Seal between the housing of a robot joint and its plastic cap, opened at each repair.

- The housing is a round barrel, 149 mm outside with a 4.5 mm wall, cut off at a slant of 18 degrees.
- Four M3 screws run parallel to the barrel's axis, at radius 67.5 and 45 degrees from the slant's direction, in ribs 9 mm across.
- Gap between rim and cap when closed: 0.8 mm. Nothing solid stops the cap there; the screws have nylon patches and stay where they are left.
- The cap's edge is 2.5 mm thick. Measured along the slant, its outside lies 0.3 mm inside the barrel's edge at the foot of the slant and 1 mm inside it at the top.
- Keeps out dust and wiping water, indoors; no pressure.
- Must not bulge out where it shows, or squeeze the thin cap out of shape.
- Should survive several openings.
- 600 a year.

A round ring would not fit, because the slanted cut makes the rim an ellipse. Drawn flat, the gasket measures 153.5 x 146 mm outside, stretched by 1/cos 18° along the slant. It follows the wall in a 3 mm band and stays 1.5 mm inside the barrel's outer edge. The cap is set back further at the top of the slant, so a gasket only 0.5 mm inside the barrel's edge would show there by almost 0.5 mm. This one lies at least 0.5 mm inside the cap's edge, and the cap still bears on it over a width of 1.3 mm or more.

At each screw the band widens to a 10 mm eye with a 4 mm hole. The eye covers the rib's end, and the screws keep the gasket in place during assembly.

Solid EPDM 1 mm thick, closed to 0.8, would be squeezed by 20%. That takes over 1 MPa on some 950 mm², about 1000 N or 250 N a screw, which is too much for the thin cap. So the gasket is soft closed-cell EPDM sponge, 1.5 mm thick. Closed to 0.8, this presses with about 0.1 MPa, or 100 N in all, and seals against dust and splashes. If half of its 0.7 mm squeeze stays as set, 0.35 mm is left for the next closing.

Only the screws set the gap. With a new gasket, each is turned one and a half turns from where its head meets the cap, which at a pitch of 0.5 mm closes the gasket by 0.7 mm. A used one that has set to 1.15 mm needs only half as much, and the full one and a half turns would crush it to 0.45 mm. So at every closing the gap is checked beside each screw with a 0.8 mm feeler gauge, its tip just under the cap's edge. The outline is cut by laser from sheet, so 600 a year need no die.

CAD program (build123d, mm):

```python
"""Large cap gasket. Drawn flat on the seam."""

import math
from dataclasses import dataclass
from build123d import *

def sin(a):
    return math.sin(math.radians(a))


def cos(a):
    return math.cos(math.radians(a))


def grid(xs, ys):
    return [(x, y) for x in xs for y in ys]


def both(v, about=0):
    return (about - v, about + v)


def circle(r, count, start=0):
    return [(r * cos(start + 360 * k / count), r * sin(start + 360 * k / count)) for k in range(count)]


@dataclass(frozen=True)
class Driver:
    """A joint's circuit board."""

    name: str
    r: float
    flat: float  # the leads pass here
    pad_r: float  # machined pad of the housing under it
    phase: float  # diameter of the motor's leads
    pins: float  # and their pitch in the plug
    plugs: dict
    props: tuple = ()  # pillars beside the plugs
    bridge: tuple = ()  # screws of the heat bridge
    pegs: tuple = ()  # of the motor's plug


LARGE_DRIVER = Driver("Large servo board", 52, 44, 46, 2.6, 5.7, {"tube": (28.5, 16.5), "neck": (15, 33), "wrists": (38.5, 22), "tube CAN": (33, 0), "neck CAN": (2, 42), "motor": (0, -41.5), "brake": (-35, 20), "encoder": (-11, 19)},
                      ((28, 32),), tuple(grid(both(26), [-27])), tuple(grid(both(10.9), [-43.8])))


@dataclass(frozen=True)
class Size:
    """A joint size. z runs along the axis toward the cap, from where the neck's axis (x) crosses it."""

    name: str
    r: float  # barrel
    front: float  # to the face that the reducer closes
    band: float  # width of the band over the coupling
    skirt_wall: float
    seam: float  # height of the cap's seam on the axis
    top: float  # and of the cap
    cap_screws: tuple  # count, first angle
    reducer: tuple  # outside radius, length, radius of the output bearing and of the flexspline
    bolt: int  # thread of the reducer's screws
    case_bolts: tuple  # radius, length
    out_bolts: tuple  # radius, length
    coupling: tuple  # thread and length of the radial screws
    stator: tuple  # outside radius, bore radius, length
    hub_r: float  # seat of the magnet ring
    torque: tuple  # the reducer's limits for mean and for peak torque, N m
    speed: int
    driver: Driver
    brake_spring: int  # newtons; the star slips at about the reducer's peak torque

    @property
    def neck(self):
        return self.r + 1

    @property
    def shield(self):
        return self.reducer[1] - self.front

    @property
    def web(self):
        return self.shield + SHIELD_T + self.stator[2] + 2 * MOTOR_GAP + JOINT_WEB_T

    @property
    def spigot(self):
        return self.r - BAND_T - self.skirt_wall

    @property
    def skirt(self):
        return self.band - GLIDE_T - GLIDE_GAP

    @property
    def band_bore(self):
        return round((1 - BAND_STRETCH) * (self.r - BAND_T), 1)

    @property
    def out(self):
        return self.front + self.band


LARGE = Size("Large", 74.5, 86, 14, 5, 53, 79, (4, 45), (71, 42, 60, 41), 5, (66, 50), (50, 16), (5, 16), (57.5, 38, 28), 23.5, (280, 433), 120, LARGE_DRIVER, 600)
BAND_T = 2
BAND_STRETCH = 0.021
GLIDE_T = 1
GLIDE_GAP = 0.2
SEAM_TILT = 18
CAP_BOSS_IN = 7
CAP_BOSS_R = 4.5
GASKET_T = 1.5  # soft closed-cell EPDM sponge, which the screws close to 0.8
CAST_WALL = 4.5
SHIELD_T = 4
MOTOR_GAP = 1
JOINT_WEB_T = 9


def cap_bosses(s):
    return circle(s.r - CAP_BOSS_IN, *s.cap_screws)


s = LARGE

eyes, long = [(x / cos(SEAM_TILT), y) for x, y in cap_bosses(s)], 1 / cos(SEAM_TILT)
with BuildPart() as gasket:
    with BuildSketch():
        Ellipse((s.r - 1.5) * long, s.r - 1.5)  # hidden under the cap, whose edge is set back by up to 1 mm
        Ellipse((s.r - CAST_WALL) * long, s.r - CAST_WALL, mode=Mode.SUBTRACT)
        with Locations(*eyes):
            Circle(CAP_BOSS_R + 0.5)
            Circle(2, mode=Mode.SUBTRACT)
    extrude(amount=GASKET_T)

result = gasket.part
```
